Where a drone's leg meets its skid, a split tee clamps the two tubes together. You are designing one half; two halves make a joint, there are four joints on a machine, and we need 16,000 halves a year.

Put the origin on the skid's axis, in the split plane, with the leg's axis through it. The skid is an 18 mm tube. The leg is a 20 mm tube, square to it, and its end stops 12 mm from the origin. The skid has a 3.2 mm hole through both walls at the origin, square to the split plane; use it so that the skid can neither slide nor turn.

A hard landing brings 284 N up the joint. It stands in mud, stubble and fertiliser. Operators replace bent tubes themselves, with screws and nuts that can be reached from outside.

Both halves are identical, so one mould serves all eight. That works because the tee is symmetrical about the leg and its screw holes are plain; the nuts sit outside.

The half is moulded in glass-filled nylon, which doesn't corrode in fertiliser, and parts at its flat face. The wall is 3 mm. It holds 46 mm of skid and reaches 40 mm up the leg, which gives 28 mm of grip. Each half stops 0.5 mm short of the split plane, so the screws close the joint on the tubes.

Two M3 screws, 17.5 mm to each side and 17 mm up, sit in the corners between the tubes and pinch both. A third passes through the skid's hole and pins it; a small boss gives its head a flat seat 14.5 mm out.

The leg is held by friction. If it slips, it comes to rest on the skid after 3 mm. The grip has to be tested.

The model, in OpenSCAD:

```openscad
// Skid tee.

$fn = 96;

DRAFT = 0.6;  // degrees, on the boss for the skid's screw
CAST_DRAFT = 2;  // degrees, on the ends, the lugs and their screw holes
LEAN = tan(DRAFT);
CAST_LEAN = tan(CAST_DRAFT);
SPLIT = 0.5;
SKID_D = 18;
LEG_D = 20;
TEE_WALL = 3;
TEE_LUG = 5;
SKID_TEE_L = [23, 40];
SKID_TEE_SCREWS = [[-17.5, 17], [17.5, 17]];  // along the skid, up the leg
SCREW_HOLE_D = 3.3;
SKID_BOLT_SEAT = LEG_D / 2 + TEE_WALL + 1.5;
eps = 0.01;

// Round boss or pin, d across at its foot and narrowing by lean along its length.
module boss(d, length, lean = 0) {
    cylinder(h = length, r1 = d / 2, r2 = d / 2 - lean * length);
}

// Round bar along x.
module bar(d, start, end) {
    translate([start, 0, 0])
        rotate([0, 90, 0])
            boss(d, end - start);
}

// Outside of half a pipe along x, above the split, with drafted ends.
module half_pipe(d, start, end) {
    height = 20;
    inset = height * CAST_LEAN;
    intersection() {
        bar(d + 2 * TEE_WALL, start - eps, end + eps);
        rotate([90, 0, 0])
            linear_extrude(40, center = true)
                polygon([
                    [start, SPLIT],
                    [end, SPLIT],
                    [end - inset, SPLIT + height],
                    [start + inset, SPLIT + height]
                ]);
    }
}

module lug(screw) {
    hull()
        for (at = [screw * 0.45, screw])
            translate([at[0], at[1], SPLIT])
                boss(10, TEE_LUG - SPLIT, CAST_LEAN);
}

// Half of a split tee, lying on z = 0: the run along x, the branch turned from it by an angle.
module tee_half(run_d, branch_d, lengths, branch_angle, screws, hole_d) {
    run_l = lengths[0];
    branch_l = lengths[1];
    difference() {
        union() {
            half_pipe(run_d, -run_l, run_l);
            rotate([0, 0, branch_angle])
                half_pipe(branch_d, 0, branch_l);
            for (screw = screws)
                lug(screw);
        }
        bar(run_d, -2 * run_l, 2 * run_l);
        rotate([0, 0, branch_angle])
            bar(branch_d, 0, branch_l + 1);
        for (screw = screws)
            translate(screw)
                boss(hole_d, TEE_LUG + eps, -CAST_LEAN);
    }
}

difference() {
    union() {
        tee_half(SKID_D, LEG_D, SKID_TEE_L, 90, SKID_TEE_SCREWS, SCREW_HOLE_D);
        translate([0, 0, LEG_D / 2 + 0.5])
            boss(8, SKID_BOLT_SEAT - LEG_D / 2 - 0.5, LEAN);
    }
    boss(SCREW_HOLE_D, SKID_BOLT_SEAT + eps);
}
```
